Two rings are needed on each 25 mm wheel shaft of a wet-floor machine with two driven wheels.

- The first keeps two 6205 bearings apart. Their distance is free between 8 and 20 mm.
- The second fills the 11 mm between the outer bearing and the wheel's hub. A rubber shaft seal for 32 mm runs on it.
- The wheel nut clamps hub, rings and bearings together with up to 20 kN.
- The rings may touch only the bearings' inner rings, which are about 33.6 mm across.
- 67 rpm; water, detergent and grit outside the seal.
- The seal is pushed on over the ring.
- 1,200 a year in all.

The second ring is fixed by its seal and its gap: 32 mm across and 11 mm long. The bearings' distance is free, so I set it to 11 mm as well, and one piece does both jobs and can't be mixed up.

The seal's lip needs a surface that doesn't rust, hence stainless 304. At 67 rpm it slides at only 0.11 m/s. The sleeve is turned and bored in one chucking, which keeps the running surface true to the bore, then parted off and faced to length. Turning leaves a fine spiral that can pump water under the lip, so before parting off the running surface is polished to Ra 0.2 to 0.8 µm, with the cloth held still along the axis.

The bore is 25.1 mm, so it slides over the shaft. Chamfers of 0.6 mm at both outer edges leave 250 mm² of end face. The bearings' inner rings have corners of 1 to 1.5 mm at their bore, so at worst they touch it only from 28 to 30.8 mm. That is 129 mm², and 20 kN presses it with 155 MPa, which 304 bears with its yield point of about 205 MPa.

The chamfers alone don't lead the seal on safely: they start at 30.8 mm and rise at 45°, while a lip for 32 mm needs a start at about 29 mm and a slope of 30° at most. A chamfer down to 29 mm would leave as little as 45 mm² on the bearings, and 447 MPa is too much. So I have the seal pushed on over a thin, greased fitting sleeve that widens from 28 to 32.6 mm and laps the ring's edge; it is then drawn off. The wheel's key goes into the shaft only after that, as it stands 3 mm out of it and would block the fitting sleeve. At 32 mm the sleeve stays clear of the bearings' outer parts.

CAD program (build123d, mm):

```python
"""Shaft sleeve. One parts the bearings, one runs in the seal."""

from build123d import *

LEAD_IN = 0.6  # too short for the seal's lip, which goes on over a tapered fitting sleeve
BEARING = (25, 52, 15)
SLEEVE = (32, 11)


def outline(points, r=0):
    """A flat face through corners, rounded by one radius or by one for each corner."""
    with BuildSketch() as face:
        turns_left = sum(a[0] * b[1] - a[1] * b[0] for a, b in zip(points, [*points[1:], points[0]])) > 0
        Polygon(*(points if turns_left else points[::-1]), align=None)
        for point, radius in zip(points, r if isinstance(r, (list, tuple)) else [r] * len(points)):
            if radius > 0:
                fillet(face.vertices().sort_by_distance(point)[0], radius)
    return face.sketch


def revolved(profile, r=0):
    """A round piece from its (radius, z) corners."""
    with BuildPart() as piece:
        with BuildSketch(Plane.XZ):
            add(outline(profile, r))
        revolve(axis=Axis.Z)
    return piece.part


SLEEVE_BORE = BEARING[0] + 0.1

outside, inside, long, c = SLEEVE[0] / 2, SLEEVE_BORE / 2, SLEEVE[1], LEAD_IN

result = revolved([(inside, 0), (outside - c, 0), (outside, c), (outside, long - c), (outside - c, long), (inside, long)])
```
